Under a spraying drone a small roof plate stands over an equipment tray. Two posts hold it at the back; this part holds its front edge and keeps the two plates square to each other.

Lengths are from the roof's left end:

- The roof is 150 mm long, and the tray reaches at least as far at both ends.
- Gap between the plates: 50 mm. Both are 2 mm thick.
- Each plate has two slots for this part, centred at 40 and 110 mm, 18.4 mm long and 2.2 mm wide, with round ends.
- Nothing may stand out above the roof or below the tray.
- Loads: the roof's own weight, vibration and knocks.
- Low mass; wet with spray; 100 a year.

Two slotted plates call for a third flat one that plugs into them. It is routed from 2 mm phenolic laminate, which is light and doesn't mind the wet, and glued in.

The web is 50 mm high, which sets the gap, and 146 mm long, so it stays 2 mm inside the roof at either end. Its four tabs are 16 mm wide, to fit the straight part of the slots between their round ends, and 2 mm high, so they end flush.

A router can't leave a sharp inside corner. Small round reliefs beside each tab let the plates sit flat on the web.

Four three-cornered openings take out weight and leave diagonals 6 to 8 mm wide, which keep the frame from racking. Four 2.5 mm holes lie near the corners.

The part in build123d (millimetres):

```python
"""Truss, drawn flat: x = 0 lies 140 mm from the roof's left end, and y points up from the tray's upper face."""

from build123d import *

LEG_D = 22
LEAD_IN = 0.5
CROSS_Z = 143
TRAY_Z = CROSS_Z + LEG_D / 2
TRAY_T = 2
TRAY_X = (-140, 22)
ROOF_Z = 206
TRUSS_TABS = (-100, -30)
CUT = Mode.SUBTRACT
Z = Vector(0, 0, 1)
holes = []  # the hole table of the piece that was built last


def revolved(profile):
    return Solid.revolve(Face(Wire.make_polygon([(r, 0, z) for r, z in profile])), 360, Axis.Z)


def outline(corners, r=0):
    """A polygon with rounded corners; a third number is that corner's own radius."""
    with BuildSketch() as s:
        add(Face(Wire.make_polygon([c[:2] for c in corners])))
        for c in corners:
            if radius := c[2] if len(c) > 2 else r:
                fillet(s.vertices().sort_by_distance((*c[:2], 0))[0], radius)
    return s.sketch


def rectangle(xs, ys, r=0):
    return outline([(xs[0], ys[0]), (xs[1], ys[0]), (xs[1], ys[1]), (xs[0], ys[1])], r)


def hole(kind, d, at, way, depth, profile, blind=False):
    """at: the mouth, or a list of mouths."""
    mouths, way = [Vector(p) for p in (at if isinstance(at, list) else [at])], Vector(way).normalized()
    add([Plane(p, z_dir=way) * revolved(profile) for p in mouths], mode=CUT)
    holes.extend(dict(kind=kind, d=d, at=p, way=way, depth=depth, blind=blind) for p in mouths)


def drilled(d, at, way, depth, kind="drill"):
    """kind: drill, flat for a flat-bottomed counterbore, or ream or bore for a seat with its lead-in."""
    mouth = [(d / 2 + LEAD_IN, 0), (d / 2, LEAD_IN)] if kind in ("ream", "bore") else [(d / 2, 0)]
    hole(kind, d, at, way, depth, [(0, 0), *mouth, (d / 2, depth), (0, depth)])


def level(points, z):
    return [(*p, z) for p in points]


def plate_holes(points, d):
    drilled(d, level(points, TRAY_T), -Z, TRAY_T)


TRUSS_H = ROOF_Z - TRAY_Z - TRAY_T

with BuildPart() as p:
    with BuildSketch():
        add(rectangle((TRAY_X[0] + 2, 8), (0, TRUSS_H)))
        for x in TRUSS_TABS:
            add(rectangle((x - 8, x + 8), (-TRAY_T, TRUSS_H + TRAY_T)))
            with Locations((x, TRUSS_H / 2)), GridLocations(18.2, TRUSS_H, 2, 2):
                Circle(1.1, mode=CUT)
        top = TRUSS_H - 6
        for corners in ([(-130, 6), (-82, 6), (-130, top - 4)], [(-122, top), (-70, 4), (-70, top)], [(-60, 4), (-8, top), (-60, top)], [(-48, 6), (0, 6), (0, top - 4)]):
            add(outline(corners, 2.5), mode=CUT)
    extrude(amount=TRAY_T)
    plate_holes([(x, y) for x in (TRAY_X[0] + 6, 4) for y in (4, TRUSS_H - 4)], 2.5)

result = p.part
```
